On a force-feedback arm, the upper arm and the elbow's crank swing side by side on one fixed axle between two posts 108 mm apart, each post bored for an M4 screw. From the middle, the upper arm's two bearings (8 bore, 19 outside, 6 wide) fill 1 to 7 and 29 to 35 mm on the right, the crank's fill 1 to 7 and 31 to 37 mm on the left, and the levers must never rub on each other. Spacers on the axle fill the room between each lever's two bearings; a drum on the left and a stop block on the right, each screwed to its post, fill the room from the outer bearings to the posts. The worst load is a 40 N sideways push at the hand, 405 mm from the axle; the arm is used indoors, and one axle is made a year.

The sideways push is what sizes this axle. It puts 40 x 0.405 = 16.2 N m on the upper arm, or 580 N on each of its bearings, 28 mm apart. If only the posts hold the axle, it bends with up to 8.7 N m, which is about 170 MPa in an 8 mm journal. I turn it from 42CrMo4, which bears that with a wide margin, and blacken it against rust.

A collar 2 mm wide in the middle keeps the levers apart. At 10.5 mm across it touches only the bearings' inner rings. The journals on both sides are 7.99 mm, a light push fit, so the levers slide on from either end.

The axle is 107.8 mm long, 0.2 mm less than the gap. The M4 screws, in threads 10 mm deep, therefore draw the posts on to the parts between them instead of on to the axle's ends.

The model, in build123d:

```python
"""Shoulder axle."""

from functools import cache
from build123d import *

X = Vector(1, 0, 0)
BOTH = (-1, 1)
PITCH = {2: 0.4, 2.5: 0.45, 3: 0.5, 4: 0.7, 5: 0.8, 6: 1}
YOKE_X = 54
AXLE_COLLAR = 10.5
AXLE_THREAD = 10
LEVER_GAP = 2


def at(point, way):
    """A place at the point, with its z axis along the way."""
    return Location(Plane(Vector(point), z_dir=way))


def drill(points, way, d, depth, pointed=False):
    with Locations(*[at(p, way) for p in points]):
        Cylinder(d / 2, depth, align=(Align.CENTER, Align.CENTER, Align.MIN), mode=Mode.SUBTRACT)
        if pointed:
            with Locations((0, 0, depth)):
                Cone(d / 2, 0, 0.3 * d, align=(Align.CENTER, Align.CENTER, Align.MIN), mode=Mode.SUBTRACT)


def tap(points, way, d, depth):
    """A blind thread, with its tap drill three pitches deeper."""
    drill(points, way, d - PITCH[d], depth + 3 * PITCH[d], pointed=True)
    drill(points, way, d, depth)


def outline(points, plane=Plane.XY):
    """A sketch through corners (u, v), or (u, v, radius) where they are rounded."""
    with BuildSketch(plane, mode=Mode.PRIVATE) as sketch:
        with BuildLine():
            Polyline(*[p[:2] for p in points], close=True)
        make_face()
        for u, v, r in (p for p in points if len(p) > 2):
            fillet(sketch.vertices().sort_by_distance((u, v, 0))[0], r)
    return sketch.sketch


def turned(points, axis=Axis.Z):
    """Revolves corners (radius, place along the axis)."""
    revolve(outline(points, Plane.XZ) if axis == Axis.Z else outline([(a, r) for r, a in points]), axis=axis)


def span(middle, size):
    return middle - size / 2, middle + size / 2


@cache
def make_shoulder_axle():
    end, (left, right) = YOKE_X - 0.1, span(0, LEVER_GAP)
    with BuildPart() as part:
        turned([(0, -end), (3.7, -end), (3.995, 0.3 - end), (3.995, left), (AXLE_COLLAR / 2, left), (AXLE_COLLAR / 2, right), (3.995, right), (3.995, end - 0.3), (3.7, end), (0, end)], Axis.X)
        for e in BOTH:
            tap([(e * end, 0, 0)], -e * X, 4, AXLE_THREAD)
    return part.part


result = make_shoulder_axle()
```
